- Air vessel of a diaphragm spring: a working chamber above, a damping tank below. Datum: centre of the bottom face, z up.
- Below: a flat lid, sealed by a 105 x 2.5 O-ring and held by eight M4 screws on a 118 circle, every 45° from 22.5°.
- Above: a diaphragm seat at z = 32.5, on an axis at x = -18. The diaphragm is 1 mm thick, with a 3 mm rim bead 68 across outside.
- A clamp ring 88 across, bore 50, holds it with six M4 screws on a 76 circle.
- The piston's retainer, 37.5 wide, hangs 6.2 below the seat with its screw and moves 3 up or down.
- An M5 elbow seats at x = 62, z = 7.5 and feeds the tank.
- A 2 mm capillary joins tank and chamber at the datum axis.
- Air needed: 140 cm³ in the tank, 28 cm³ in the chamber. Up to 4 bar.
- 800 a year.

It must be air-tight and carry accurate seal grooves, so I machine it from 6061 bar and anodise it. The tank is 100 mm across and 18.5 mm deep, which gives 145 cm³. A 13 mm wall around it takes the O-ring groove and the lid screws side by side.

A 3.5 mm partition separates the spaces. It can be thin: under the chamber the steady pressure is equal on both sides, and the crescent beyond the boss, which faces room air, is at most 24 mm wide. The chamber is 10.5 mm deep, so the retainer's screw stays 1.3 mm off its floor at the lowest point. A plain 50 mm bore would hold only 21 cm³. An undercut 66 mm wide and 6 mm high brings it to 29, and a T-slot cutter reaches it through the bore.

The bead groove is 2.4 mm deep, which squeezes the 3 mm bead by 20% when the ring meets metal. All M4 holes are blind and stay out of the air spaces. A small flat gives the elbow its seat.

The model, in build123d:

```python
"""Chamber body."""

from build123d import *

PLATE = 3.42
SHEET = 2.28
M4 = (4, 0.7, 3.3)
M5 = (5, 0.8, 4.2)
M4_TAPPED = 8
M4_DRILLED = 10
EDGE = 0.5  # chamfer on turned edges
FOOT_H = 5
FLOOR = FOOT_H + SHEET
OFFSET = 18
BODY_D, TANK_D, TANK_H, PARTITION = 126, 100, 18.5, 3.5
BOSS_D, BORE, CHAMBER_H = 88, 50, 10.5
UNDERCUT_D, UNDERCUT_H = 66, 6  # widens the chamber, whose air alone cushions fast vibration
SHOULDER = TANK_H + PARTITION
BODY_H = SHOULDER + CHAMBER_H
GLAND_D = 110
GLAND_W = 3.4
GLAND_H = 1.9
PINCH = 0.8
BEAD_D = 68
GROOVE_W = 5.5
GROOVE_H = 2.4
JET_SEAT = 2.1
BODY_Z = FLOOR + PLATE
LID_PCD = 118
RING_PCD = 76
LID_SCREWS = PolarLocations(LID_PCD / 2, 4, 22.5).locations
MOUNT_SCREWS = PolarLocations(LID_PCD / 2, 4, -22.5).locations
RING_SCREWS = PolarLocations(RING_PCD / 2, 6).locations
PORT_TAPPED, PORT_DRILLED, PORT_FLAT = 6, 16, 62
TUBE_D = 4
STANDOFF_H = 10
CLIP_T = 1.2
LINE_Z = FOOT_H + STANDOFF_H + CLIP_T + TUBE_D / 2
FLIP = Rot(X=180)
UP, DOWN = (Align.CENTER, Align.CENTER, Align.MIN), (Align.CENTER, Align.CENTER, Align.MAX)


def tapped_hole(thread, tapped, drilled):
    """The room of a blind tapped hole, from z = 0 down."""
    with BuildPart(mode=Mode.PRIVATE) as hole:
        Cylinder(thread[0] / 2, tapped, align=DOWN)
        Cylinder(thread[2] / 2, drilled, align=DOWN)
    return hole.part


def make_washer(bore, d, t):
    with BuildPart() as washer:
        Cylinder(d / 2, t, align=UP)
        Hole(bore / 2)
    return washer.part


with BuildPart() as body:
    Cylinder(BODY_D / 2, SHOULDER, align=UP)
    chamfer(body.edges().sort_by(Axis.Z)[0], EDGE)
    Cylinder(TANK_D / 2, TANK_H, align=UP, mode=Mode.SUBTRACT)  # damping tank
    add(make_washer(GLAND_D - 2 * GLAND_W, GLAND_D, GLAND_H), mode=Mode.SUBTRACT)  # O-ring groove
    with Locations((-OFFSET, 0, BODY_H)):
        Cylinder(BOSS_D / 2, CHAMBER_H, align=DOWN)
        Cylinder(BORE / 2, CHAMBER_H, align=DOWN, mode=Mode.SUBTRACT)  # working chamber
        with Locations((0, 0, -CHAMBER_H)):
            Cylinder(UNDERCUT_D / 2, UNDERCUT_H, align=UP, mode=Mode.SUBTRACT)
        Cylinder(BEAD_D / 2, PINCH, align=DOWN, mode=Mode.SUBTRACT)
        with Locations((0, 0, -GROOVE_H)):
            add(make_washer(BEAD_D - 2 * GROOVE_W, BEAD_D, GROOVE_H), mode=Mode.SUBTRACT)  # bead groove
        with Locations(RING_SCREWS):
            add(tapped_hole(M4, M4_TAPPED, M4_DRILLED), mode=Mode.SUBTRACT)
    Hole(JET_SEAT / 2)
    with Locations(LID_SCREWS + MOUNT_SCREWS), Locations(FLIP):
        add(tapped_hole(M4, M4_TAPPED, M4_DRILLED), mode=Mode.SUBTRACT)
    with Locations(Pos(PORT_FLAT, 0, LINE_Z - BODY_Z) * Rot(Y=90)):  # M5 air port on a flat
        Box(BODY_D, BODY_D, PARTITION, align=UP, mode=Mode.SUBTRACT)
        add(tapped_hole(M5, PORT_TAPPED, PORT_DRILLED), mode=Mode.SUBTRACT)

result = body.part
```
